- Turns with the output of a robot joint and reaches back through the motor's hollow shaft. It carries a magnetic encoder ring and, in one joint of three, shields the cable.
- Datum: the shoulder in the output hub where the tube's front end stops; distances run rearward.
- Hub: 12 mm bore from 0 to 7 mm. It must grip the tube.
- Encoder ring: 12.02 mm bore, 115 to 120 mm, bonded to the tube. Ball bearing: 12 mm bore, 120 to 124 mm. Both go on from the rear, after the tube is in place.
- Motor shaft: 13 mm bore, turning round the tube at up to 4000 rpm.
- In one joint of three, a 10 mm liner is bonded inside for a 4.8 mm cable.
- Torque: only the drag of bearing and ring.
- 600 a year.

Between a 10 mm liner and a 13 mm spinning shaft there is room for a thin wall only. Drawn 304 tube gives the bore ready-made, and it is hardly magnetic, which suits the encoder ring. It only has to be skimmed outside, held against the tailstock.

The bore is 10 mm and the wall 1 mm. This leaves 0.5 mm of air to the motor shaft all round.

Only the front end grips. Its last 7 mm, the length of the hub's bore, is 12.04 mm in diameter for a press fit. The rest is 11.99 mm, so ring and bearing slide on from the rear without force on the joint.

The tube is 124 mm long and ends flush with the tail bearing. That bearing keeps the ring centred when the cable pulls sideways. Small chamfers at both ends lead the parts on.

CAD program (build123d, mm):

```python
"""Large cable tube. z = 0 is its tail; the front end, the brief's datum, is at z = 124, and the brief's distances run toward -z."""

import math
from types import SimpleNamespace as Sizes
from typing import NamedTuple
from build123d import *

PRESS = 0.02
NIP = 0.01
LEAD, SMALL_LEAD = 0.5, 0.3  # lead-in chamfers
B6701 = (12, 18, 4)
LARGE = Sizes(name="large", screw=3, brake_d=64, brake=16, brake_circle=50, brake_screw=22, disc=40, tail=16.9, flats=15.5, ring_seat=15, bore=13,
              ring_d=42, ring_hub=4, inner_ring_d=28, posts=(10, 8), stud=6, post_circle=56, board_d=64, board_hole=11, board_screw=6, lead_r=25.5, notch=7,
              tube=12, tube_bore=10, tube_seat=7, tube_press=2 * PRESS, bearing=B6701, bearing_name="6701", watts=8, lead=4, bus=4.8, cores=1.6,
              clip=Sizes(name="Cable clip", side=8, t=1, wide=8, post=180, high=12),
              plugs={"brake": (15, 72, -2), "encoder": (22, 152, -2), "service": (25, 270, 4)})
CAN_END = 85.5
HUB_T = 10


def polar(r, angle):
    return r * math.cos(math.radians(angle)), r * math.sin(math.radians(angle))


def half_section(*points):
    """The half section of a round piece through (diameter, z) or (diameter, z, edge): an edge is a chamfer, or a radius if negative."""
    with BuildSketch(Plane.XZ) as section:
        with BuildLine():
            Polyline([(p[0] / 2, p[1]) for p in points], close=True)
        make_face()
        for d, z, edge in (p for p in points if len(p) == 3):
            corner = section.vertices().sort_by_distance((d / 2, z, 0))[0]
            chamfer(corner, edge) if edge > 0 else fillet(corner, -edge)
    return section.sketch


def turned(*points):
    with BuildPart() as piece:
        revolve(half_section(*points), Axis.Z)
    return piece.part


def drill(*patterns):
    for h in patterns:
        mouth = [(h.sink + 4, 2), (h.d, (h.d - h.sink) / 2)] if h.sink else [(h.head[0], 1), (h.head[0], -h.head[1]), (h.d, -h.head[1])] if h.head else [(h.d, 0)]
        pilot = [(h.drill_d, -h.depth), (h.drill_d, -h.drill_depth)] if h.drill_depth > h.depth else []
        hole = turned((0, mouth[0][1]), *mouth, (h.d, -h.depth), *pilot, (0, -h.drill_depth - h.point))
        with Locations(*[h.face.location * Pos(*p) for p in h.spots]):
            add(hole, mode=Mode.SUBTRACT)


TUBE_STOP = 1.5  # shoulder above the tube in a large hub


def tube_end(rear):
    """The tube's tail runs in a ball bearing in the encoder reader, so that the cable can't push the ring off centre."""
    return rear.brake + rear.posts[0] + rear.bearing[2]


LARGE_TUBE = HUB_T - TUBE_STOP + CAN_END + tube_end(LARGE)


def tube_section(rear, length):
    """Only the front end is a press fit; the encoder's ring and the tail bearing slide on the rest."""
    seat, shank, step = rear.tube + rear.tube_press, rear.tube - NIP, length - rear.tube_seat
    return [(rear.tube_bore, 0), (shank, 0, SMALL_LEAD), (shank, step - LEAD), (seat, step), (seat, length, SMALL_LEAD), (rear.tube_bore, length)]


class Socket(NamedTuple):
    """at: the middle of its pads. Unturned, an upright one has its latch toward -y, and a flat one its mouth."""
    piece: str
    at: tuple
    turn: float = 0

    @property
    def place(self):
        return Pos(*self.at) * Rot(0, 0, self.turn)


def facing_out(piece, r, angle):
    return Socket(piece, polar(r, angle), angle + 90)


LARGE.sockets = {"left": Socket("Bus socket", (-10, -14.7)), "right": Socket("Bus socket", (10, -14.7)), "motor": Socket("Motor socket", (12.2, 3.9), 270),
                 "wrist": facing_out("Flat bus socket", 22.5, 135)}  # unused ones carry a blank plug
section = tube_section(LARGE, LARGE_TUBE)
holes = ()

with BuildPart() as piece:
    revolve(half_section(*section), Axis.Z)
    drill(*holes)

result = piece.part
```
